- Collects the current of one tubular positive plate in a sealed 2 V lead-acid cell. Six plates share 60 A, so 10 A each.
- Datum: middle of the tube row, at the tubes' top end.
- Tubes: 23 of woven polyester in one row, pitch 9.3 mm, bore 8.2 mm, 342 mm long. Their tops must be closed and gripped.
- Plugs fill the lowest 6 mm of the tubes. Each has a blind 3.5 mm hole, 6 mm deep, for a conductor's end.
- Each tube keeps 14.7 cm³ for active mass, evenly round a central conductor.
- Positive strap: underside at +19 mm, 11 mm thick, with a 6.1 x 19 mm slot centred 97.3 mm to one side.
- The negative strap also starts at +19 mm. The plate grows 10.5 mm upward in 15 years and must then clear it by 3 mm.
- Separators, 220.5 mm wide, stand 9 mm apart.
- Sulphuric acid gel, -20 to +50 °C, no water added.
- 120,000 a year.

The tubes ask for 23 long, thin conductors joined at the top, so I cast them in one piece with the bar and lug. Lead-calcium-tin stands the acid and keeps gassing low, which matters where no water is added. Pressure helps fill the thin spines.

- **Spines:** 3.2 mm thick, 8 mm² each, so 10/(23 x 8) = 0.05 A/mm². At 3.4 mm they would take another 0.3 cm³ from each tube, and the mass would no longer fit.
- **Centring:** crosses of four fins at three heights reach the 8.2 mm bore.
- **Grip:** each spine ends in an 8.2 mm shoulder that closes the tube. An 8.6 mm bead on it stretches the weave by 5%.
- **Tips:** they stop 1.5 mm above the floors of the plug holes.
- **Top bar:** 5.5 mm high, which leaves 19 - 5.5 - 10.5 = 3 mm after growth.
- **Lug:** 5.5 mm thick, with 0.3 mm a side in the slot, and level with the strap's top for fusing.

The die parts through the spines' axes, and bar and lug have 7° of draft.

The model, in FreeCAD:

```python
"""Spine grid. Z points up and the tube row runs along y; the origin lies 348 mm below the brief's datum."""

import FreeCAD as App
import Part
from FreeCAD import Vector
from math import radians, tan

GROWTH = 10.5  # the plate's top rises so far as the plate grows by 3%
TUBES = 23
TUBE_PITCH = 9.3
TUBE_D, TUBE_BORE, TUBE_L = 9, 8.2, 342
SPINE_D, SPINE_ROOT, SPINE_TIP = 3.2, 4, 2.4
FIN_ZS, FIN_ROOT, FIN_CREST = range(25, 300, 110), (9, 1.6), (1.5, 0.8)  # long and thick
BAR_H = 6  # from the origin up to the tubes' lower ends
TIP_Z = BAR_H + 1.5  # the spines end clear of the plug holes' floors
SHOULDER_H, SHOULDER_CONE, TOP_BAR_H = 3, 6, 5.5
GRID_DRAFT = 7
LUG_W = 19
LUG_T = 5.5
LUG_Y = 97.3
STRAP_T = 11
STRAP_GAP = 3
BARB = 0.2
BARB_R = 0.8
PLATE_W = TUBES * TUBE_PITCH
TUBE_TOP = BAR_H + TUBE_L
PLATE_TOP = TUBE_TOP + TOP_BAR_H
STRAP_Z = PLATE_TOP + GROWTH + STRAP_GAP
LUG_TOP = STRAP_Z + STRAP_T


def row(count, pitch):
    return [(i - (count - 1) / 2) * pitch for i in range(count)]


TUBE_YS = row(TUBES, TUBE_PITCH)


def lean(height, angle=GRID_DRAFT):
    return height * tan(radians(angle))


def rectangle(x, width, height, y=0, z=0):
    """Upright rectangle across the x axis, centred on (y, z)."""
    w, h = width / 2, height / 2
    return Part.makePolygon([Vector(x, y - w, z - h), Vector(x, y + w, z - h),
                             Vector(x, y + w, z + h), Vector(x, y - w, z + h),
                             Vector(x, y - w, z - h)])


def drafted_plate(width, thickness, y, z0, z1):
    """Upright plate that is widest at its middle plane and narrows toward both sides."""
    sections = []
    for x in (-thickness / 2, 0, thickness / 2):
        inset = 2 * lean(abs(x))
        sections.append(rectangle(x, width - inset, z1 - z0 - inset, y, (z0 + z1) / 2))
    return Part.makeLoft(sections, True, True)


def spine():
    """A pointed rod that thickens to a shoulder, which the gauntlet grips; crosses of fins centre it in its tube."""
    neck = TUBE_TOP - SHOULDER_H
    fin = Part.makeLoft([rectangle(x, thick, long)
                         for x, (long, thick) in ((SPINE_D / 4, FIN_ROOT), (TUBE_BORE / 2, FIN_CREST))],
                        True, True)

    tip = Part.makeCone(SPINE_TIP / 2, SPINE_D / 2, 1, Vector(0, 0, TIP_Z))
    shank = Part.makeCylinder(SPINE_D / 2, neck - SHOULDER_CONE - TIP_Z - 1, Vector(0, 0, TIP_Z + 1))
    root = Part.makeCone(SPINE_D / 2, SPINE_ROOT / 2, SHOULDER_CONE, Vector(0, 0, neck - SHOULDER_CONE))
    shoulder = Part.makeCylinder(TUBE_BORE / 2, SHOULDER_H + 1, Vector(0, 0, neck))
    barb = Part.makeTorus(TUBE_BORE / 2 + BARB - BARB_R, BARB_R, Vector(0, 0, neck + SHOULDER_H / 2))
    rod = tip.multiFuse([shank, root, shoulder, barb])

    neck_edges = [e for e in rod.Edges if abs(e.CenterOfMass.z - neck) < 1e-4]
    rod = rod.makeFillet(0.4, [min(neck_edges, key=lambda e: e.Length)])

    fins = [fin.rotated(Vector(0, 0, 0), Vector(0, 0, 1), angle).translated(Vector(0, 0, z))
            for z in FIN_ZS for angle in (0, 90, 180, 270)]
    return rod.multiFuse(fins)


top_bar = drafted_plate(PLATE_W + 1, TUBE_D, 0, TUBE_TOP, PLATE_TOP)
lug = drafted_plate(LUG_W, LUG_T, -LUG_Y, PLATE_TOP - 1, LUG_TOP)
rod = spine()
grid = top_bar.multiFuse([lug] + [rod.translated(Vector(0, y, 0)) for y in TUBE_YS])

result = grid
Part.show(result)
```
